- Two round 1.6 pins can be pushed through a copper bar, one each side of a centre line. This part presses each pin outward on to the copper, whether one or both are in.
- Datum: the centre line at the bar's mid-thickness; the bar is 1.0 thick.
- Each side has a 1.9 hole centred at 1.88, running outward into a 1.7 hole at 2.75, where the pin goes. A seated pin's inner face is at 2.0.
- Long pins carry on below the bar. Beyond 1.95 from the centre line, only what a pin can push aside may stand there.
- A housing post 1.2 wide stands on the centre line, down to 4.5 below the datum. Room across the block is 4.5.
- It must stay in the bar by itself during assembly.
- 2,500,000 needed a year.

One U serves both pins, with a leg for each. It is stamped and formed from 301 stainless strip, 0.3 × 4.2, which keeps its force where copper would relax.

In the bar the bow has a middle radius of 1.35, so it goes round the post and is 3.0 wide outside, clear of pins passing at 1.95. From there the legs spread 13° up to rounded knees inside the bar's thickness.

The legs narrow to tongues 1.75 wide. At 2.25 from the centre the 1.9 hole is exactly that wide and the pin hole is narrower, so each knee seats on both its edges.

Made to the shape it has in the bar, the spring would lie loose there and press a single pin with only about 5 N. So the bow is formed 6° wider, 3° for each leg, and the program draws this free shape. The bow's strip is as long as in the bar, so its free middle radius is 1.40, and each free knee stands about 0.22 further out, at 2.47. At about 37 N/mm for each leg, the knees then grip their seats with 8 N and hold the spring in the bar.

A pin pushes its knee from 2.25 back to 2.0, and the two legs share these 0.25, which adds 5 N. I estimate 13 N on one pin, and 17 N on each when both are in, to be tested. With both in, the bow is stressed to about 1,260 MPa, so the strip must be spring-hard, of 1,700 MPa tensile strength.

Above the knees the tips turn inward, so an arriving pin slides past them and does not catch.

The part in build123d (millimetres):

```python
"""Jumper spring, drawn free; the bow is formed 6 degrees wider than it sits in the bar."""

import math
from build123d import *

SPRING_T, SPRING_W, KINK_R = 0.3, 4.2, 1.35
RAMP_L = 1.5
LEG_L = 3.55
U_DROP, U_SPREAD, U_WIDE, KNEE_X = 3.4, 13, 2.4, 2.25  # as it sits in the bar
U_PRELOAD = 6  # degrees by which the bow is formed wider than it sits
TIP_BEND, TIP_L, TIP_W = 43, 0.4, 1.75


def sin(angle):
    return math.sin(math.radians(angle))


def shoulders(start, way, width):
    """What is cut from both edges of a leg beyond start to leave a tongue."""
    with BuildPart() as scrap:
        with BuildSketch(Plane((start.X, 0, start.Y), x_dir=(0, 1, 0), z_dir=(way.X, 0, way.Y))):
            Rectangle(2 * SPRING_W, 3)
            Rectangle(width, 3, mode=Mode.SUBTRACT)
        extrude(amount=RAMP_L + LEG_L)
    return scrap.part


U_LEG = (KNEE_X - SPRING_T / 2 - KINK_R) / sin(U_SPREAD)  # its knee lies halfway through the bar
BOW_ANGLE = 90 - U_SPREAD - U_PRELOAD / 2  # half of the free bow
BOW_R = KINK_R * (90 - U_SPREAD) / BOW_ANGLE  # the strip is as long as in the bar

with BuildLine() as half:
    bow = JernArc((0, -U_DROP - KINK_R), (1, 0), BOW_R, BOW_ANGLE)
    leg = PolarLine(bow @ 1, U_LEG, direction=bow % 1)
    knee = JernArc(leg @ 1, leg % 1, KINK_R, TIP_BEND)
    PolarLine(knee @ 1, TIP_L, direction=knee % 1)
with BuildPart() as spring:
    with BuildSketch(Plane.XZ):
        trace(half.edges(), line_width=SPRING_T)
    extrude(amount=SPRING_W / 2, both=True)
    add(shoulders(leg @ (U_WIDE / U_LEG), leg % 0, TIP_W), mode=Mode.SUBTRACT)
    mirror(about=Plane.YZ)

result = spring.part
```
